The upper nose cover of a spraying drone keeps rain and spray off its electronics and lets warm air out; 20,000 a year. Take the top of the metal nose bracket as z = 0, on the centre line, with y running aft from the radar's axis. Two M3 screws hold the cover to the bracket at (±68, 85). A lower cover meets it at z -49, with 2.9 mm screws coming up at (±116, 30). Half widths there are 141 at y 45 and 128 at y 105. A front cover joins at y -6, on a seam that leans 4° aft. The radar's foot, 65 mm across at the bracket and 63 mm where it passes the cover, comes up through the seam. Arm hinges need the space outside x ±96, aft of y 66, at the parting plane; it narrows upward by 6° and ends at z 2, outside x ±102, aft of y 72. Two 10 mm square bars lie on the bracket at x ±38 and run out aft. Behind the cover, the tank's front stands at y 114.

A weather cover with seen surfaces and screw posts is injection-moulded in PC-ABS, with a 2.2 mm wall. It is a half shell that rises about 39 mm above the bracket, and its sides lean inward, so it leaves the mould upward.

Two wells lead down to the bracket, each with a 2 mm floor under the screw's head; they carry the cover. Two 5.6 mm posts take the lower cover's screws. Down to the parting plane they would be about 54 mm tall and solid above their 11 mm pilot holes, up to 6.6 mm thick on a 2.2 mm skin, and would leave sink marks on the seen side. So they end 42 mm higher, at z -7: they are about 12 mm tall, and the holes run up to the skin and leave walls thinner than it. The lower cover's designer is asked to raise its two wells there by 42 mm, to z -7, to meet them; there is room for wells 11.5 mm across. The aft end has its own 2.2 mm wall, so spray can't blow in over the bracket, with openings for the two bars.

The corners are cut away for the arm hinges. The radar's opening is 69 mm at the skin and leaves a gap of 3 mm round its foot; the front seam runs through it, so the front cover comes off without lifting the radar. Left open, the gap would let rain and spray fall on the bracket and run off its edges, close to the electronics. So a self-adhesive strip of soft closed-cell foam, 5 mm thick and 12 mm wide, is stuck round the foot before the covers go on. It follows the edge of the opening, which lies lower toward the nose; the covers squeeze it to about 3 mm, and it fills the gap.

Seven slots a side, about 20.5 x 6.9 mm at the skin and at 9 mm pitch, let heat out. The inside under them is smooth, for a vent membrane of 26 x 66 mm that is stuck under each row and keeps the rain out.

The model, in FreeCAD:

```python
"""Nose top, in the aircraft's frame: the brief's datum lies at (0, -430, 336.9), and the axes run the same way.
The cross members are castings of the aircraft's frame; the nose bracket lies on the front one."""

import math
import FreeCAD as App
import Part
from FreeCAD import Vector

SIDES = (1, -1)
DRAFT = 1.0
CLEAR = {3: 3.4}  # clearance holes
PILOT = {2.9: 2.3}  # holes for thread-forming screws
ARM_LENGTH = 658
DIHEDRAL = 1
ROTOR = {"front": (715, -662, 310)}
WALL = 2.2
NOSE_MID, NOSE_SEAM = 288, 436
NOSE = [(256, -116, 116, 212, 374, 4, NOSE_MID), (325, -128, 128, 205, 376, 4, NOSE_MID), (385, -141, 141, 198, 373, 3.4, NOSE_MID),
        (486, -140, 140, 198, 366, 3.2, NOSE_MID)]
NOSE_DOME, NOSE_DRAFT = 64, 12
SEAT_LONG = 34
FRAME_HALF = 36
SEAM_LEAN, SEAM_GAP, NOSE_BACK, HINGE_NOTCH = 4, 0.2, -323.5, (96, -364, 339)
RADAR_Y = -430
RADAR_D = 60  # a foam strip round the radar's foot fills the gap that the opening leaves
VENT_X, VENT_Y, VENT_SLOTS = (58, 78), -424, 7
BRACKET_SHEET = 3
SPAR_X, SPAR = 38, 10
NOSE_WELLS, NOSE_BOSSES = [(side * 68, -345) for side in SIDES], [(side * 116, -400) for side in SIDES]
NOSE_BOSS_FOOT = 330  # short bosses spare the seen skin sink marks; the lower cover's wells, below still at NOSE_MID, must rise to them


def tan(degrees):
    return math.tan(math.radians(degrees))


def outline(x0, x1, y0, y1, z, r=0):
    """A rectangle at height z, with corners of radius r."""
    if not r:
        return Part.makePolygon([Vector(x0, y0, z), Vector(x1, y0, z), Vector(x1, y1, z), Vector(x0, y1, z), Vector(x0, y0, z)])
    m = r * (1 - math.sqrt(0.5))
    corners = [((x0, y0 + r), (x0 + m, y0 + m), (x0 + r, y0)),
               ((x1 - r, y0), (x1 - m, y0 + m), (x1, y0 + r)),
               ((x1, y1 - r), (x1 - m, y1 - m), (x1 - r, y1)),
               ((x0 + r, y1), (x0 + m, y1 - m), (x0, y1 - r))]
    corners = [[Vector(x, y, z) for x, y in corner] for corner in corners]
    edges = []
    for corner, after in zip(corners, corners[1:] + corners[:1]):
        edges.append(Part.Arc(*corner).toShape())
        edges.append(Part.LineSegment(corner[2], after[0]).toShape())
    return Part.Wire(edges)


def prism(x0, x1, y0, y1, z0, z1, draft, r=0):
    """A block from z0 up to z1, which narrows on its way by the draft."""
    inset = (z1 - z0) * tan(draft)
    low = outline(x0, x1, y0, y1, z0, r)
    high = outline(x0 + inset, x1 - inset, y0 + inset, y1 - inset, z1, r - inset if r else 0)
    return Part.makeLoft([low, high], True, True)


def peg(x, y, d, z0, z1, draft=0.0):
    """A boss or pin that is d across at z0 and narrows toward z1 by the draft."""
    high = z1 - z0
    solid = Part.makeCone(d / 2, d / 2 - high * tan(draft), high) if draft else Part.makeCylinder(d / 2, high)
    solid.Placement = App.Placement(Vector(x, y, z0), App.Rotation(Vector(0, 0, 1), 36.87))
    return solid


def spline(points, start, end):
    """A cubic curve through the points at parameters 0, 1, 2..., with the given derivatives at its ends."""
    last = len(points) - 1
    factors, values = [0], [start]
    for k in range(1, last):
        f = 1 / (4 - factors[-1])
        values.append(((points[k + 1] - points[k - 1]) * 3 - values[-1]) * f)
        factors.append(f)
    slopes = [end]
    for k in range(last - 1, 0, -1):
        slopes.append(values[k] - slopes[-1] * factors[k])
    slopes = [start] + slopes[::-1]
    poles = [points[0], points[0] + start * (1 / 3)]
    for k in range(1, last):
        poles.append(points[k] * 2 - points[k + 1] + (slopes[k] * 2 + slopes[k + 1]) * (1 / 3))
    poles += [points[-1] - end * (1 / 3), points[-1]]
    curve = Part.BSplineCurve()
    curve.buildFromPolesMultsKnots(poles, [4] + [1] * (last - 1) + [4], [float(k) for k in range(last + 1)], False, 3)
    return curve.toShape()


def rib_line(x, y0, y1, z1, n, mid, slope):
    """The outline at x ahead of the origin: y0 to y1 wide at height mid, up to z1 high.
    n: 2 an ellipse, 3 full, 6 nearly square. It leans in from mid by slope, the draft."""
    y, half, high = (y0 + y1) / 2, (y1 - y0) / 2, z1 - mid
    lean = min(slope * high, 0.6 * half)
    fine = []
    for k in range(401):
        t = k * math.pi / 400
        r = abs(math.sin(t)) ** (2 / n) if 0 < k < 400 else 0
        across = math.copysign(abs(math.cos(t)) ** (2 / n), math.cos(t))
        fine.append(Vector(y + (half - lean * r) * across, -x, mid + high * r))
    run = [0]
    for a, b in zip(fine, fine[1:]):
        run.append(run[-1] + (b - a).Length)
    points, i = [fine[0]], 0
    for k in range(1, 12):
        s = run[-1] * k / 12
        while run[i + 1] <= s:
            i += 1
        points.append(fine[i] + (fine[i + 1] - fine[i]) * ((s - run[i]) / (run[i + 1] - run[i])))
    points.append(fine[-1])
    start, end = [Vector(-lean, 0, way * high).normalize() * (run[-1] / 12) for way in (1, -1)]
    return Part.Wire([spline(points, start, end), Part.LineSegment(Vector(y0, -x, mid), Vector(y1, -x, mid)).toShape()])


def rounded(s, depth):
    """Rows that close the end s over depth with a dome."""
    x, y0, y1, z0, z1, n, mid = s
    y, out = (y0 + y1) / 2, []
    for f in (0.12, 0.2, 0.3, 0.4, 0.5, 0.6, 0.7, 0.8, 0.87, 0.93, 0.97, 0.99, 1):
        out.append((x + depth * (1 - math.sqrt(1 - f * f)), y + (y0 - y) * f, y + (y1 - y) * f, mid + (z0 - mid) * f, mid + (z1 - mid) * f, n, mid))
    return out


def even(rows):
    """Rows at even steps, on curves that pass through the given ones and never overshoot them: a loft through uneven sections bulges."""
    steps = [math.hypot(b[0] - a[0], max(abs(v - u) for u, v in zip(a[1:5], b[1:5]))) for a, b in zip(rows, rows[1:])]
    rates = [[(v - u) / h for u, v in zip(a, b)] for a, b, h in zip(rows, rows[1:], steps)]
    slopes = [rates[0], *([2 * p * q / (p + q) if p * q > 0 else 0 for p, q in zip(a, b)] for a, b in zip(rates, rates[1:])), rates[-1]]
    out, count = [], min(max(round(sum(steps) / 15), 20), 40)
    for i in range(count):
        s, k = i * sum(steps) / (count - 1), 0
        while k < len(steps) - 1 and s > steps[k]:
            s, k = s - steps[k], k + 1
        t, h = s / steps[k], steps[k]
        out.append([(1 + 2 * t) * (1 - t) ** 2 * a + t * (1 - t) ** 2 * h * p + t * t * (3 - 2 * t) * b + t * t * (t - 1) * h * q
                    for a, b, p, q in zip(rows[k], rows[k + 1], slopes[k], slopes[k + 1])])
    return out


def laid(rows, wall, past=1.0):
    if wall:
        grown = []
        for k, r in enumerate(rows):
            a, b = rows[max(k - 1, 0)], rows[min(k + 1, len(rows) - 1)]
            sizes = [r[i] + wall * math.hypot(1, (b[i] - a[i]) / (b[0] - a[0])) * (1 if i % 2 else -1) for i in range(1, 5)]
            grown.append((r[0], *sizes, *r[5:]))
        rows = grown
        rows[0] = (rows[0][0] - past, *rows[0][1:])
    tip = (rows[-1][0] - wall, *rows[-1][1:])
    return even(rows[:-1] + rounded(tip, -(NOSE_DOME - wall))[::-1])


def nose_body(wall=0.0):
    """The nose above NOSE_MID, a smooth solid through the rows (x, y0, y1, z0, z1, n, mid), with X ahead and Y across.
    With wall: the room inside, which runs past the open end and reaches 1 below NOSE_MID."""
    rows = laid(NOSE, wall)
    ribs = []
    for k, (x, y0, y1, z0, z1, n, mid) in enumerate(rows):
        a, b = rows[max(k - 1, 0)], rows[min(k + 1, len(rows) - 1)]
        steep = min(math.hypot(1, max(abs(b[1] - a[1]), abs(b[2] - a[2])) / (b[0] - a[0])), 4)
        ribs.append(rib_line(x, y0, y1, z1, n, mid - bool(wall), tan(NOSE_DRAFT) * steep))
    return Part.makeLoft(ribs, True, False, False, 8)


def before_seam(gap=0.0):
    """All that lies ahead of the front cover's seam."""
    y, back = gap - NOSE_SEAM, 150 * tan(SEAM_LEAN)
    corners = [(y, NOSE_MID), (y + back, NOSE_MID + 150), (-600, NOSE_MID + 150), (-600, NOSE_MID - 150), (y + back, NOSE_MID - 150), (y, NOSE_MID)]
    return Part.Face(Part.makePolygon([Vector(-250, u, v) for u, v in corners])).extrude(Vector(500, 0, 0))


def well(x, y, floor, size):
    """A screw well from the outside down to a floor: its outside, and what is cored out of it."""
    outside, core = [peg(x, y, d, floor + up, floor + 110, -0.7) for d, up in ((10.4, 0), (7.2, 2))]
    return outside, core.fuse(peg(x, y, CLEAR[size], floor - 1, floor + 3)).removeSplitter()


def screw_boss(x, y, foot):
    """A boss that reaches from the skin down to its foot, and its pilot hole."""
    return peg(x, y, 5.6, foot, foot + 90, -0.55), peg(x, y, PILOT[2.9], foot - 0.1, foot + 11, 0.55)


def end_wall(face, z0, z1):
    """A wall across a cover's open end."""
    return [prism(-200, 200, face - thick, face + 100, z0, z1, -DRAFT) for thick in (WALL, 0)]


deck = ROTOR["front"][2] - (ARM_LENGTH + SEAT_LONG) * math.sin(math.radians(DIHEDRAL)) + FRAME_HALF
top = deck + BRACKET_SHEET

wells = [*(well(*at, top, 3) for at in NOSE_WELLS), end_wall(NOSE_BACK, 280, 400)]
bosses = [screw_boss(*at, NOSE_BOSS_FOOT) for at in NOSE_BOSSES]

vents = [prism(*sorted((side * VENT_X[0], side * VENT_X[1])), VENT_Y + 9 * k, VENT_Y + 9 * k + 6.4, 345, 380, -0.7, 2)
         for side in SIDES for k in range(VENT_SLOTS)]
windows = [before_seam(SEAM_GAP), peg(0, RADAR_Y, RADAR_D + 8, 345, 380, -DRAFT), *vents]

x, y, high = HINGE_NOTCH
spars = [prism(side * SPAR_X - 6, side * SPAR_X + 6, NOSE_BACK - 7, -200, top, top + SPAR + 0.5, 3) for side in SIDES]
notches = [*(prism(*sorted((side * x, side * 200)), y, -200, NOSE_MID - 2, high, 6) for side in SIDES),
           prism(-150, 150, NOSE_BACK - 9, -200, NOSE_MID - 3, top + 0.3, DRAFT), *spars]

room = nose_body(WALL).cut([feature[0] for feature in (*wells, *bosses)])
shell = nose_body().cut(room)
for tool in (*(feature[-1] for feature in (*wells, *bosses)), *notches):
    shell = shell.cut(tool)
shell = shell.cut(windows)

result = shell.removeSplitter()
Part.show(result)
```
